- Holds the cells of a drone's 13 kg battery, which is dropped in and lifted out by hand many times a day. Jolts reach 3 g.
- Datum: the pack's middle, with z = 0 at the top of two support rails.
- Rails: one at each end, 60 mm wide in y, filling x = ±140.2 to ±152 and reaching down to z = −170. A sprung catch takes the middle 14 mm above each.
- Contents: a block of cells 252 × 128 × 200 mm high, with foam at its sides and wedges at its ends. A 272 × 124 mm circuit board lies 211.5 mm above the floor.
- Lid: flat joint at z = 15, outline 280 × 150 mm, 3.9 mm screw holes at x = ±145, y = ±50. Its +y side is open up to z = 52, 119 mm wide there and 4° wider per side downward. The pack's carrying handle is on the lid.
- A frame beam stands at y = 80.
- Rain and pesticide mist; flame-retardant.
- 50,000 a year.

A deep, thin box at this volume is a moulding, and the cells call for a flame-retardant grade: PC-ABS V0. Walls and floor are 2.5 mm. The sides taper 0.6°, so that the 242 mm deep core can be drawn.

The pack hangs on its rails. Four short ribs at each end stand on the rail's top, two either side of the catch. At 3 g the 13 kg pack weighs 380 N, or 48 N a rib. Longer ribs straddle each rail with 0.6 mm to spare per side and guide the pack down.

Four bosses at the rim take the lid's screws. They also carry the pack when it is lifted by the lid's handle: 95 N each in a 3 g jerk. Each boss stands 1.5 mm clear of the wall, on an ear 8 mm wide and 3 mm thick. Once the screw's grip has crept away, 95 N at 5 mm from the wall would bend the sharp root of the ear alone to 40 MPa, too much for PC-ABS many times a day. So a 2.4 mm web ties each boss to the wall over its full 11 mm height; that brings the stress below 10 MPa. On the +y side a tongue rises to z = 51.8 and closes the lid's open neck; its edges lean 4° to match. Shallow ribs run down both long sides. The floor's outer edge has a 4 mm radius and the inner one 1.2 mm.

Silicone keeps out rain and mist. The flat rim alone is no seal, the tongue stands 0.4 mm clear of the lid at each edge and 0.2 mm at the top, and what ran in would stay round the cells, since the floor has no drain. So a 2 mm bead of neutral-cure silicone goes round the rim and along the tongue's edges and top before the lid is screwed on. It must be cut to open the pack for repair. The bead makes the pack airtight, yet its air swells as the cells warm, and a failing cell gives off gas. So a 20 mm hole is drilled through the tongue at x = 45, z = 32 and covered with a flat battery vent, whose oil-repellent ePTFE membrane passes air, stops water and bursts at about 0.1 bar. The 5 mm between tongue and beam leaves room for the vent and a way out for the gas.

The part in build123d (millimetres):

```python
"""Battery case."""

from collections import defaultdict
from functools import cache
from math import copysign, radians, sin, tan
from build123d import *

CUT = Mode.SUBTRACT
BOTH = (1, -1)
DRAFT = 1
SHUT_OFF = 4  # lean of edges at which the halves of a mould shut on each other
WALL, ROOT_R = 2.5, 1.2  # of covers; in the inside corners of mouldings
PILOT, PASSAGE, LUG_THICK = 2.8, 3.9, 3  # for 3.5 mm thread-forming screws
BEAM_X = 164.5
BEAM_W = 25
BEAM_IN = BEAM_X - BEAM_W / 2
PACK_W = 280
PACK_D = 150
PACK_FLOOR = -230
PACK_RIM = 15
PACK_WALL = 2.5
PACK_TAPER = 0.6
PACK_LUGS = [(sx * (PACK_W / 2 + 5), sy * 50) for sx in BOTH for sy in BOTH]
HEAD_HALF = 62
HEAD_Z = 52
CELL_FLOOR = PACK_FLOOR + PACK_WALL
PACK_RIBS = 14
PACK_RIB_PITCH = 18
PACK_VENT = (45, 32)  # x and z of the vent's hole in the tongue
PACK_VENT_D = 20
RAIL_W = 60
CATCH_GAP = 0.3
PACK_EAR = BEAM_IN - WALL - CATCH_GAP


def slope(degrees):
    return tan(radians(degrees))


def corner_arc(before, at, after, radius):
    """Start, middle and end of the arc that rounds a corner."""
    a, b = (before - at).normalized(), (after - at).normalized()
    half = radians(a.get_angle(b)) / 2
    return at + a * (radius / tan(half)), at + (a + b).normalized() * (radius / sin(half) - radius), at + b * (radius / tan(half))


def rounded_path(points, radii, close):
    """Straights through the points, with an arc at each that has a radius."""
    spots = [corner_arc(points[k - 1], p, points[(k + 1) % len(points)], r) if r else (p,) for k, (p, r) in enumerate(zip(points, radii))]
    edges = []
    for k, spot in enumerate(spots):
        if len(spot) == 3:
            edges.append(Edge.make_three_point_arc(*spot))
        if close or k + 1 < len(spots):
            edges.append(Edge.make_line(spot[-1], spots[(k + 1) % len(spots)][0]))
    return Wire(edges)


def outline(*corners):
    """A sketch from its corners: (x, y) or (x, y, radius)."""
    if sum(a[0] * b[1] - b[0] * a[1] for a, b in zip(corners, corners[1:] + corners[:1])) < 0:
        corners = corners[::-1]
    return Face(rounded_path([Vector(*c[:2]) for c in corners], [c[2] if len(c) > 2 else 0 for c in corners], True))


def symmetric(*corners):
    """A sketch from the corners of its +x half."""
    return outline(*corners, *[(-c[0], *c[1:]) for c in reversed(corners) if c[0]])


def oblong(w, h, r=0, at=(0, 0)):
    return outline(*[(at[0] + sx * w / 2, at[1] + sy * h / 2, r) for sx, sy in ((1, 1), (-1, 1), (-1, -1), (1, -1))])


def prism(sketch, z0, z1, draft=0, on=Plane.XY):
    """The sketch extruded from z0 to z1, narrowing by the draft."""
    solid = extrude(sketch, abs(z1 - z0), taper=draft, mode=Mode.PRIVATE).solid()
    return on * Pos(0, 0, z0) * (solid if z1 > z0 else solid.mirror(Plane.XY))


def pad(sketch, z0, z1, draft=0, on=Plane.XY, mode=Mode.ADD):
    add(prism(sketch, z0, z1, draft, on), mode=mode)


def pocket(sketch, z0, z1, draft):
    """Cut from z0 down to its floor at z1, which meets the walls in a radius."""
    room = prism(sketch, z0, z1, draft)
    add(room.fillet(ROOT_R, room.edges().group_by(Axis.Z)[0]), mode=CUT)


def inside_corners(part):
    """The sharp concave edges of a piece."""
    sides = defaultdict(list)
    for face in part.faces():
        for edge in face.edges():
            sides[edge].append(face.normal_at(edge @ 0.5))
    return ShapeList(edge for edge, normals in sides.items()
                     if normals[0].get_angle(normals[-1]) > 10 and part.is_inside(edge @ 0.5 + (normals[0] - normals[-1]).normalized() * 0.05))


def lathed(*profile, on=Plane.XY):
    """The profile (r, z) or (r, z, radius), revolved about z."""
    return on * Solid.revolve(Plane.XZ * outline(*profile), 360, Axis.Z)


def post(d, z0, z1, at=(0, 0), draft=0, on=Plane.XY):
    """A round of d at z0 that narrows toward z1 by the draft, or widens if that is negative."""
    return lathed((0, z0), (d / 2, z0), (d / 2 - abs(z1 - z0) * slope(draft), z1), (0, z1), on=on * Pos(*at))


def peg(d, z0, z1, at=(0, 0), draft=0, on=Plane.XY, mode=Mode.ADD):
    add(post(d, z0, z1, at, draft, on), mode=mode)


def pilot(z0, z1, at, on=Plane.XY):
    """The cored hole for a thread-forming screw that enters at z0."""
    peg(PILOT, z0, z1, at, 0.6, on, CUT)


ALONG_Y = Plane((0, 0, 0), x_dir=(-1, 0, 0), z_dir=(0, 1, 0))  # sketches in (-x, z)


def screw_lug(x, y, seam, up):
    """An ear on a side wall's seam: plain above it, with a boss below it."""
    pad(oblong(12, 8, 3.8, (x - copysign(2, x), y)), seam, seam + up * LUG_THICK, DRAFT)
    if up > 0:
        peg(PASSAGE, seam, seam + LUG_THICK, (x, y), mode=CUT)
    else:
        peg(7, seam, seam - 11, (x, y), DRAFT)
        pilot(seam, seam - 11, (x, y))


@cache
def make_battery_case():
    with BuildPart() as case:
        pad(oblong(PACK_W, PACK_D, 12), PACK_RIM, PACK_FLOOR, PACK_TAPER)
        fillet(case.edges().group_by(Axis.Z)[0], 4)
        for x, y in PACK_LUGS:
            screw_lug(x, y, PACK_RIM, -1)
            pad(oblong(4, 2.4, at=(x - copysign(4, x), y)), PACK_RIM, PACK_RIM - 11, DRAFT)  # ties the boss to the wall
        for s in BOTH:
            for y in (-RAIL_W / 2 - 2.4, RAIL_W / 2 + 2.4):  # guides beside the rail
                pad(oblong(10, 3.6, at=(s * (PACK_W / 2 + 2), y)), PACK_RIM, -110, 0.5)
            for y in (-25, -13, 13, 25):  # these stand on the rail
                pad(oblong(11, 2.4, at=(s * (PACK_EAR - 5.5), y)), PACK_RIM, 0, DRAFT)
            with GridLocations(PACK_RIB_PITCH, 0, PACK_RIBS, 1):
                pad(oblong(6, 7, at=(0, s * (PACK_D / 2 - 2.5))), PACK_RIM, PACK_FLOOR + 8, 0.5)
        fillet(inside_corners(case.part).filter_by_position(Axis.Y, -RAIL_W / 2 - 6, RAIL_W / 2 + 6), 1)
        pocket(oblong(PACK_W - 2 * PACK_WALL, PACK_D - 2 * PACK_WALL, 12 - PACK_WALL), PACK_RIM, CELL_FLOOR, PACK_TAPER)
        neck = symmetric(*[(HEAD_HALF - PACK_WALL - 0.4 + (HEAD_Z - z) * slope(SHUT_OFF), z) for z in (HEAD_Z, 0)])
        tongue = prism(oblong(PACK_W / 2, PACK_WALL, at=(0, (PACK_D - PACK_WALL) / 2)), PACK_RIM, HEAD_Z - 0.2, PACK_TAPER)
        add(tongue & prism(neck, 0, PACK_D, on=ALONG_Y))  # closes the lid's neck; sealed with silicone, like the rim
        peg(PACK_VENT_D, PACK_D / 2 - 5, PACK_D / 2 + 5, (-PACK_VENT[0], PACK_VENT[1]), on=ALONG_Y, mode=CUT)  # drilled after moulding
    return case.part


result = make_battery_case()
```
